A pipetting robot's head slides along a channel-shaped arm on a ball carriage, driven by a lead screw. This part closes the arm's front end, stops the carriage there and steadies the free end of the screw.

Datum: the lower corner of the arm's end face, on the web side. X runs toward the open side, Z up.

- End face 36 x 120 mm: web 6 mm, flanges 8 mm. Four M4 threads, 10 deep, at X 6 and 26, Z 4 and 116.
- Lead screw: 5 mm across, at X 21, Z 85. It turns, and stands 6 mm out of the arm.
- The carriage's end, X 9 to 22 and Z 9 to 69, must stop level with the end face.
- Motor: 60 mN·m on a 5 mm lead, so at most 2π x 0.06 / 0.005 = 75 N against the stop.
- A sliding plate passes at X 37. Nothing may reach into the channel.
- Wiped with 70% ethanol; 15 to 35 °C; 100 a year.

Stop and screw support both lie in the plane of the arm's end, so a flat block does both jobs. I mill it from acetal, in which a steel screw can turn without a separate bush.

The outline repeats the arm's end, 36 x 120 mm. That leaves 1 mm to the plate that slides past the open side, and the flat rear face keeps out of the channel.

The carriage pushes the cap away from the arm, so the cap bends between its upper and lower screws, 112 mm apart. With 75 N acting 35 mm from the lower pair, the moment is 75 x 35 x 77 / 112 = 1.8 N·m. At 8 mm thickness that gives 1,800 / (36 x 8² / 6) = 4.7 MPa, far below what acetal bears.

The screw's hole is 5.2 mm, 0.1 mm clear all round: it limits whip without clamping a screw that is slightly off line. It goes right through, so it is drilled in the same set-up as the four 4.5 mm screw holes.

The part in OpenSCAD (millimetres):

```openscad
// Arm cap. Stops the Y carriage and steadies the screw's free end.
// Drawn where it sits in the robot: the brief's datum is at X -196, Y 33, Z 250,
// and the arm runs from there toward +Y.

$fn = 96;

CLEAR_M4 = 4.5;  // ISO 273 clearance hole

ARM_X = [-196, -160];
ARM_Y = 33;
ARM_Z = [250, 370];
FLANGE = 8;
ARM_SCREWS = [
    for (x = [-190, -170], z = [ARM_Z[0] + FLANGE / 2, ARM_Z[1] - FLANGE / 2]) [x, z]
];
Y_SCREW = [-175, 335];
Y_SCREW_D = 5.2;
THICK = 8;
eps = 0.01;


module block(x, y, z) {
    translate([x[0], y[0], z[0]])
        cube([x[1] - x[0], y[1] - y[0], z[1] - z[0]]);
}

// Holes along Y through the cap; each spot gives x and z.
module drill(spots, d) {
    for (s = spots)
        translate([s[0], ARM_Y + eps, s[1]])
            rotate([90, 0, 0])
                cylinder(d = d, h = THICK + 2 * eps);
}


difference() {
    block(ARM_X, [ARM_Y - THICK, ARM_Y], ARM_Z);
    drill(ARM_SCREWS, CLEAR_M4);
    drill([Y_SCREW], Y_SCREW_D);
}
```
